A lifter's frame stops its rotation by a sprung plunger that drops into this part, which is fixed to the front of the frame. From the rotation axis: the plunger is 11.95 mm in diameter and acts at 76.2 mm radius, with 2.06 kN sideways. Stops are needed at 0, 90, 180 and 270 degrees, and again 30 degrees before each. A 29.95 mm spindle passes through the centre. Two 10 mm dowels stand 55 mm above and below it, and their distance varies a little from frame to frame; spares must fit any frame. Two M4 countersunk screws sit at 97 mm radius, at 45 and 225 degrees. Two plastic shoes, 50 mm wide, slide over the face between 87 and 110 mm from the axis. The gap for the part is 4 mm. 600 a year, plus spares.

Steel is chosen because the plunger strikes and bears on the edges of the holes. I use S355, 4 mm thick, cut by laser.

The shoes' outer corners reach almost 113 mm from the axis, so a 229 mm disc carries them fully. The screw heads lie in that track and are sunk 0.3 mm below the face.

Eight stop holes are reamed to 12.5 mm, with a lead-in on the plunger's side. The play of 0.55 mm lets the plunger drop in and allows about 0.2 degrees each way. Over 3.5 mm of full bore, 2.06 kN gives 49 MPa of bearing pressure.

The lower dowel has a reamed 10.03 mm hole. The upper one has a 10.03 × 12 mm slot that points at the lower, so it stops rotation but ignores the dowels' distance. The 30.3 mm centre bore clears the spindle and leaves the locating to the dowels.

The model, in OpenSCAD:

```openscad
// Wear plate.

$fn = 96;
eps = 0.01;

LEAD_IN = 0.5;
M4_CLEAR = 4.5;

ARM_ANGLE = 30;
WEAR_D = 229;
WEAR_T = 4;
WEAR_BORE = 30.3;
STOP_RADIUS = 76.2;
STOP_HOLE = 12.5;
SCREW_RADIUS = 97;
SINK_M4 = 9;
WEAR_RECESS = 0.3;  // the heads lie under the shoes' track
DOWEL_D = 10;
DOWEL_RADIUS = 55;  // they carry the stop torque into the frame; the screws only clamp
DOWEL_SLIP = DOWEL_D + 0.03;
DOWEL_SLOT = 12;  // in the wear plate the upper dowel has a slot that points at the lower one's hole

// A through hole with a 45 degree sink at z = 0; a length above d makes it a slot along y.
module drill(d, sink, length = 0) {
    travel = max(length - d, 0) / 2;
    ends = travel > 0 ? [-travel, travel] : [0];

    hull()
        for (y = ends)
            translate([0, y, -eps])
                cylinder(h = WEAR_T + 2 * eps, d = d);
    hull()
        for (y = ends)
            translate([0, y, -eps])
                cylinder(h = (sink - d) / 2 + 2 * eps, r1 = sink / 2 + eps, r2 = d / 2 - eps);
}

// A reamed or bored hole with its lead-in.
module seat(d, length = 0) {
    drill(d, d + 2 * LEAD_IN, length);
}

module from_front() {
    translate([0, 0, WEAR_T])
        mirror([0, 0, 1])
            children();
}

module polar(radius, angle) {
    translate([radius * cos(angle), radius * sin(angle), 0])
        children();
}

difference() {
    cylinder(h = WEAR_T, d = WEAR_D, $fn = 360);

    translate([0, 0, -eps])
        cylinder(h = WEAR_T + 2 * eps, d = WEAR_BORE, $fn = 144);

    polar(DOWEL_RADIUS, 90)
        seat(DOWEL_SLIP, DOWEL_SLOT);

    for (quarter = [0 : 90 : 270], offset_angle = [0, -ARM_ANGLE])
        polar(STOP_RADIUS, quarter + offset_angle)
            from_front()
                seat(STOP_HOLE);

    polar(DOWEL_RADIUS, 270)
        seat(DOWEL_SLIP);

    for (a = [45, 225])
        polar(SCREW_RADIUS, a)
            from_front()
                drill(M4_CLEAR, SINK_M4 + 2 * WEAR_RECESS);
}
```
